The base of a robot's scissor lift is bolted to the deck by M10 at (±158, ±100) and M6 at (±14, −168), in mm from its middle. On top stand two pivot brackets at (±130, −174), each with four M6 on 32 × 26 and a 6 mm dowel; two size 20 rails, 200 long, at x = ±90 round y = 93, with M5 at 60 pitch; a thrust block with M6 at (±35, −1 and 15) and dowels at (±35, 7); an end block with M6 at (±35, 185); rubber mounts, M5, at (±54, −95); and switches with M3 at x = −128, y = 18, 26, 135 and 143. A gearbox, 70 × 42, its short lower edges rounded to 6 mm, hangs level with the top at (0, −52) and must not touch, leads need 44 mm holes at (±96, −52), and a screw 35 mm up pulls 3.5 kN between thrust block and brackets; ten a year.

Rails, pivots and screw must stay true to each other, so one milled plate of 6061-T6 carries them all. It is 380 × 390 × 12 mm.

The screw pulls 35 mm above the top, 41 mm above the plate's middle: 3,500 × 0.041 = 144 N·m. The weakest section runs through the two 44 mm holes and leaves 292 mm of width, 70 of it thinned to 10.5 mm by the gearbox's pocket, so bending and pull together make about 24 MPa.

The rails lie in seats 1 mm deep. One wall touches the first rail and sets its line; the second seat has 0.3 mm of play on each side, so that rail can be lined up by the carriage. The seats run out at the plate's edge.

A pocket 1.5 mm deep keeps the gearbox clear. The M5 and M6 threads go right through, which suits drilling in a jig. Only dowel holes and the switches' M3 threads are blind.

The model, in CadQuery:

```python
"""Lower plate."""

import math
import cadquery as cq


def cos(degrees):
    return math.cos(math.radians(degrees))


BOTH = (-1, 1)


def grid(xs, ys):
    return [(x, y) for x in xs for y in ys]


def moved(places, spots):
    return [(px + x, py + y) for px, py in places for x, y in spots]


def pair(size):
    return (-size, size)


PITCH = {3: 0.5, 4: 0.7, 5: 0.8, 6: 1, 8: 1.25, 10: 1.5, 12: 1.75, 16: 2}
CLEAR = {3: 3.4, 4: 4.5, 5: 5.5, 6: 6.6, 8: 9, 10: 11}
TIGHT = 0.02
LOCATOR = 6
LOCATOR_IN = 6
DOWEL_D = 10
RAIL_WIDTH, RAIL_PITCH = 20, 60
SWITCH_HOLES = grid([0], (-10, -18))
LIFT_L = 380
LIFT_W = 390
LIFT_T = 12
LINK = 330
LINK_LOW = 10
LINK_HIGH = 50
PIVOT_Y = -174
SLIDER_NEAR, SLIDER_FAR = PIVOT_Y + LINK * cos(LINK_HIGH), PIVOT_Y + LINK * cos(LINK_LOW)
FRAME_ARM = 22
BUSH_GAP = 2.7
TONGUE = 14.5
INNER_HALF = 162
FOOT_SCREWS = grid(pair(16), pair(13))
LOWER_FEET = [(s * (INNER_HALF - FRAME_ARM - BUSH_GAP - TONGUE / 2), PIVOT_Y) for s in BOTH]
RAIL_X, RAIL_Y, RAIL_L, RAIL_SEAT = 90, 93, 200, 1  # the rails lie in milled seats
RAIL_PLAY = 0.6  # the first rail is pushed against one wall of its seat; the carriage lines the second up
RAIL_SCREWS = grid([0], [RAIL_PITCH * (k - 1.5) for k in range(4)])
LOWER_RAILS = [(s * RAIL_X, RAIL_Y) for s in BOTH]
BAR_W = 32
NUT_T = 10
THRUST_L = 30
END_L = 16
THRUST_Y, END_Y = SLIDER_NEAR - BAR_W / 2 - THRUST_L, SLIDER_FAR + BAR_W / 2 + NUT_T
THRUST_SCREWS = grid(pair(35), (7, THRUST_L - 7))
THRUST_DOWELS, THRUST_DOWEL_IN = grid(pair(35), [THRUST_L / 2]), 8
END_SCREWS = grid(pair(35), [END_L / 2])  # tightened last, with the screw's nut run up to the end block
GEARBOX_Y = -52
GEARBOX_HALF, GEARBOX_FACE, GEARBOX_RELIEF = 35, 24, 1.5
BOBBINS = grid(pair(54), [GEARBOX_Y - GEARBOX_FACE - 19])
LIFT_BOLT_X, LIFT_BOLT_Y = 158, 100
LIFT_BOLTS = grid(pair(LIFT_BOLT_X), pair(LIFT_BOLT_Y))
EDGE_SCREWS = grid(pair(14), [-168])
LIFT_TARGET_X, TRIP = -128, 3  # a pin under the carriage comes over the middle of each switch so far before the stop
LIFT_SWITCHES = [(LIFT_TARGET_X, y) for y in (SLIDER_NEAR + TRIP - DOWEL_D / 2, SLIDER_FAR - TRIP + DOWEL_D / 2)]
LIFT_HOLES, LIFT_HOLE_D = grid(pair(96), [GEARBOX_Y]), 44  # for cables


def block(length, width, depth, r):
    """A block with rounded corners, its top at z = 0."""
    return cq.Workplane("XY").rect(length, width).extrude(-depth).edges("|Z").fillet(r)


def tap(plate, spots, thread, grip):
    """A blind tapped hole for a screw that goes in by grip."""
    return (
        plate.pushPoints(spots).hole(thread, grip + 2 * PITCH[thread])
        .pushPoints(spots).hole(round(thread - PITCH[thread] + 0.01, 1), grip + 4 * PITCH[thread])
    )


def dowel_hole(plate, spots, d, depth):
    """A blind reamed hole that grips its dowel, drilled a little deeper."""
    return (
        plate.pushPoints(spots).hole(d - TIGHT, depth)
        .pushPoints(spots).hole(d - 0.3, depth + 1)
    )


plate = (
    block(LIFT_L, LIFT_W, LIFT_T, 3)
    .pushPoints(LIFT_BOLTS).hole(CLEAR[10])
    .pushPoints(EDGE_SCREWS).hole(CLEAR[6])
    .pushPoints(LIFT_HOLES).hole(LIFT_HOLE_D)
    .pushPoints(moved(LOWER_FEET, FOOT_SCREWS)).hole(6)
    .pushPoints(moved([(0, THRUST_Y)], THRUST_SCREWS) + moved([(0, END_Y)], END_SCREWS)).hole(6)
)
plate = dowel_hole(plate, LOWER_FEET, LOCATOR, LOCATOR_IN)
plate = dowel_hole(plate, moved([(0, THRUST_Y)], THRUST_DOWELS), LOCATOR, THRUST_DOWEL_IN)

# rail seats, open at the far edge of the plate
seat = block(RAIL_WIDTH + RAIL_PLAY, RAIL_L + 28, RAIL_SEAT, 7)
for (x, y), shift in zip(LOWER_RAILS, (RAIL_PLAY / 2, 0)):
    plate = plate.cut(seat.translate((x + shift, y + 6, 0)))
plate = plate.pushPoints(moved(LOWER_RAILS, RAIL_SCREWS)).hole(5)

plate = tap(plate, moved(LIFT_SWITCHES, SWITCH_HOLES), 3, 7)
relief = block(2 * GEARBOX_HALF, 2 * GEARBOX_FACE, GEARBOX_RELIEF, 7)
plate = plate.cut(relief.translate((0, GEARBOX_Y, 0)))
plate = plate.pushPoints(BOBBINS).hole(5)

result = plate
```
